This part closes eight PCR tubes standing in line at 9.0 mm pitch, and lets an instrument read each one from above with a 3 mm beam. Take the tubes' flat rims, 7.0 mm across, as the datum. Below it each bore flares from 6.3 mm to 5.65 mm at 0.35 mm, ramps to a 5.45 mm ridge at 1.4 to 1.5 mm, then opens at 40° to the axis into a groove of 5.58 ±0.04 mm that runs down to 2.5 mm. A flat lid at 105 °C comes down to between 0.5 and 1.5 mm above the rims and presses each tube with 3 to 5 N, while 1.6 bar pushes up from inside. Users press the tubes shut one by one with a thumb, at up to 35 N, and open them from one end with up to 20 N. The row may be 84 mm long, and neighbouring rows are 9 mm away. Yearly need: 5 million.

Lid pressure alone cannot be trusted against 1.6 bar, so each cap seals in the groove. A hollow plug carries a 5.70 mm bead, 0.12 mm tight there, with a 40° back that catches under the ridge. The neck is 5.42 mm, just clear of the ridge, and the 5.3 mm nose lets a tilted cap find the mouth.

Clarified medical PP passes the light, stands 105 °C and flexes. In injection moulding the pins that form the plug bores withdraw first, and the beads then strip by squeezing inward 4.9%.

The 0.9 mm flange rests on the rim as a stop. Its window is 0.45 mm thick, so that it fills before the flange closes round it, and sits 0.2 mm below the top against scuffing. About 3.5 mm of it is flat.

Pairs of bowed arms, 0.9 mm wide, let caps lift in turn. Ribbed end tabs give a grip; a hard pull may leave them bent.

The part in CadQuery (millimetres):

```python
"""Cap strip."""

import cadquery as cq
import math

TUBES, PITCH = 8, 9.0  # the pitch of 96-well blocks, racks and multichannel pipettes
END_X = (TUBES - 1) * PITCH / 2
EDGE_R, CORNER_R = 0.1, 0.3
DRAFT = 2  # on the cap strip's edge
CATCH_ANGLE = 40  # from the axis, under the ridge and on the bead's back: holds, and still peels
FLANGE_T = 0.9
FLANGE_D, LINK_D, LINK_Y = 7.2, 4.4, 1.4  # the outline from above
ARM_W = 0.9  # each link is two slim bowed arms, which bend in peeling and take up pitch error
TAB_L, TAB_R = 6.4, 1.0
TAB_W = 5.6
RIB_X, RIB_L, RIB_W, RIB_H, RIB_R, RIB_SLOPE = 5.0, 3.4, 1.0, 0.5, 0.2, 20
PLUG_D, PLUG_L, NOSE_D = 5.42, 2.1, 5.3  # short, with a chamfered nose that swings into the mouth
PLUG_BORE, PLUG_MOUTH = 4.85, 4.9  # hollow, so that it gives
BEAD_D, BEAD_DEPTH, BEAD_LAND = 5.7, 1.75, 0.2  # the seal, 0.12 tight in the seat; about 5% over the neck, to strip from the mould
WINDOW_D, WINDOW_T = 3.6, 0.45  # thick enough to fill before the flange closes round it
DISH_D, WINDOW_SINK = 5.0, 0.2  # sunk against scuffing
CEILING = FLANGE_T - WINDOW_SINK - WINDOW_T


def make_plug():
    bead_top, bead_foot = -BEAD_DEPTH + BEAD_LAND / 2, -BEAD_DEPTH - BEAD_LAND / 2
    neck_foot = bead_top + (BEAD_D - PLUG_D) / 2 / math.tan(math.radians(CATCH_ANGLE))
    root, lip = (PLUG_D / 2, 0), (PLUG_MOUTH / 2, -PLUG_L)
    outer_corners = cq.selectors.BoxSelector(
        (PLUG_MOUTH / 2 + EDGE_R, -2 * PLUG_L, -1), (BEAD_D, -EDGE_R, 1)
    )
    profile = (
        cq.Sketch()
        .polygon([root, (PLUG_D / 2, neck_foot), (BEAD_D / 2, bead_top), (BEAD_D / 2, bead_foot),
                  (NOSE_D / 2, -PLUG_L), lip, (PLUG_BORE / 2, 0), root])
        .vertices(outer_corners)
        .fillet(EDGE_R)
    )
    return cq.Workplane("XZ").placeSketch(profile).revolve(360, (0, 0), (0, 1))


def link_corner(arm_r):
    """Centre of the fillet between a link's arm and the flange to its right, seen from
    the link's middle, and the directions to it from the flange and from the arm's centre."""
    flange_r = FLANGE_D / 2 + CORNER_R
    span = math.hypot(PITCH / 2, LINK_Y)
    at_flange = math.atan2(LINK_Y, -PITCH / 2) - math.acos(
        (span**2 + flange_r**2 - arm_r**2) / (2 * span * flange_r)
    )
    x = PITCH / 2 + flange_r * math.cos(at_flange)
    y = flange_r * math.sin(at_flange)
    at_arm = math.atan2(y - LINK_Y, x)
    return x, y, math.degrees(at_flange), math.degrees(at_arm)


def both_halves(arcs):
    return arcs + [(-x, -y, r, start + 180, end + 180) for x, y, r, start, end in arcs]


def outline():
    """Arcs (x, y, radius, start, end) clockwise round the links, flanges and end tabs."""
    x, y, at_flange, at_arm = link_corner(LINK_D / 2 + CORNER_R)
    flange_r = FLANGE_D / 2 + CORNER_R
    tab_y = TAB_W / 2 + CORNER_R
    at_tab = math.degrees(math.asin(tab_y / flange_r))
    tab_x = END_X + math.sqrt(flange_r**2 - tab_y**2)
    round_x, round_y = END_X + TAB_L - TAB_R, TAB_W / 2 - TAB_R

    arcs = [
        (-round_x, round_y, TAB_R, 180, 90),
        (-tab_x, tab_y, CORNER_R, 270, 360 - at_tab),
    ]
    for i in range(TUBES):
        flange_x = i * PITCH - END_X
        start = 180 - at_tab if i == 0 else at_flange
        end = at_tab if i == TUBES - 1 else 180 - at_flange
        arcs.append((flange_x, 0, FLANGE_D / 2, start, end))
        if i < TUBES - 1:
            link_x = flange_x + PITCH / 2
            arcs += [
                (link_x - x, y, CORNER_R, -at_flange, -at_arm),
                (link_x, LINK_Y, LINK_D / 2, 180 - at_arm, at_arm),
                (link_x + x, y, CORNER_R, 180 + at_arm, 180 + at_flange),
            ]
    arcs += [
        (tab_x, tab_y, CORNER_R, 180 + at_tab, 270),
        (round_x, round_y, TAB_R, 90, 0),
    ]
    return both_halves(arcs)


def link_opening():
    """Arcs counter-clockwise round the gap between the two arms of a link."""
    arm_r = LINK_D / 2 - ARM_W
    x, y, at_flange, at_arm = link_corner(arm_r - CORNER_R)
    return both_halves([
        (0, LINK_Y, arm_r, at_arm, 180 - at_arm),
        (-x, y, CORNER_R, 180 - at_arm, 360 - at_flange),
        (-PITCH / 2, 0, FLANGE_D / 2, 180 - at_flange, at_flange - 180),
        (-x, -y, CORNER_R, at_flange, 180 + at_arm),
    ])


def section(arcs, z):
    """The closed outline at height z, with the material to the right of its path."""
    inset = z * math.tan(math.radians(DRAFT))
    wire, last = cq.Workplane("XY", origin=(0, 0, z)), None
    for x, y, radius, start, end in arcs:
        r = radius + math.copysign(inset, end - start)
        first, middle, final = [
            (x + r * math.cos(math.radians(a)), y + r * math.sin(math.radians(a)))
            for a in (start, (start + end) / 2, end)
        ]
        if last is None:
            wire = wire.moveTo(*first)
        elif math.dist(last, first) > 1e-6:
            wire = wire.lineTo(*first)
        wire = wire.threePointArc(middle, final)
        last = final
    return wire.close().val()


def drafted(arcs):
    return cq.Solid.makeLoft([section(arcs, 0), section(arcs, FLANGE_T)], True)


def in_row(shape, count):
    return (
        cq.Workplane("XY")
        .rarray(PITCH, PITCH, count, 1)
        .eachpoint(lambda loc: shape.moved(loc))
    )


strip = cq.Workplane(obj=drafted(outline())).cut(in_row(drafted(link_opening()), TUBES - 1))
strip = strip.faces(">Z").edges().fillet(EDGE_R)

# grip ribs under the tabs
ribs = (
    cq.Workplane("XY")
    .workplane(invert=True)
    .pushPoints([(-END_X - RIB_X, 0), (END_X + RIB_X, 0)])
    .slot2D(RIB_L, RIB_W, 90)
    .extrude(RIB_H, taper=RIB_SLOPE)
)


def is_rib_rim(edge):
    center, box = edge.Center(), edge.BoundingBox()
    return (
        box.zmax < 0.01
        and box.zlen < 0.01
        and abs(abs(center.x) - END_X - RIB_X) < RIB_W
        and abs(center.y) < RIB_L / 2 + 0.01
    )


strip = strip.union(ribs).edges().filter(is_rib_rim).fillet(RIB_R)

# plugs, and windows thinned from both sides
under = cq.Solid.makeCone(PLUG_BORE / 2, WINDOW_D / 2, CEILING)
dish = cq.Solid.makeCone(
    WINDOW_D / 2, DISH_D / 2, WINDOW_SINK, cq.Vector(0, 0, FLANGE_T - WINDOW_SINK)
)
strip = (
    strip.union(in_row(make_plug().val(), TUBES))
    .cut(in_row(under, TUBES))
    .cut(in_row(dish, TUBES))
)


def is_cap_circle(edge):
    return (
        edge.geomType() == "CIRCLE"
        and -EDGE_R < edge.Center().z < FLANGE_T + EDGE_R
        and any(
            math.isclose(2 * edge.radius(), d, abs_tol=1e-6)
            for d in (PLUG_D, PLUG_BORE, WINDOW_D, DISH_D)
        )
    )


result = strip.edges().filter(is_cap_circle).fillet(CORNER_R)
```
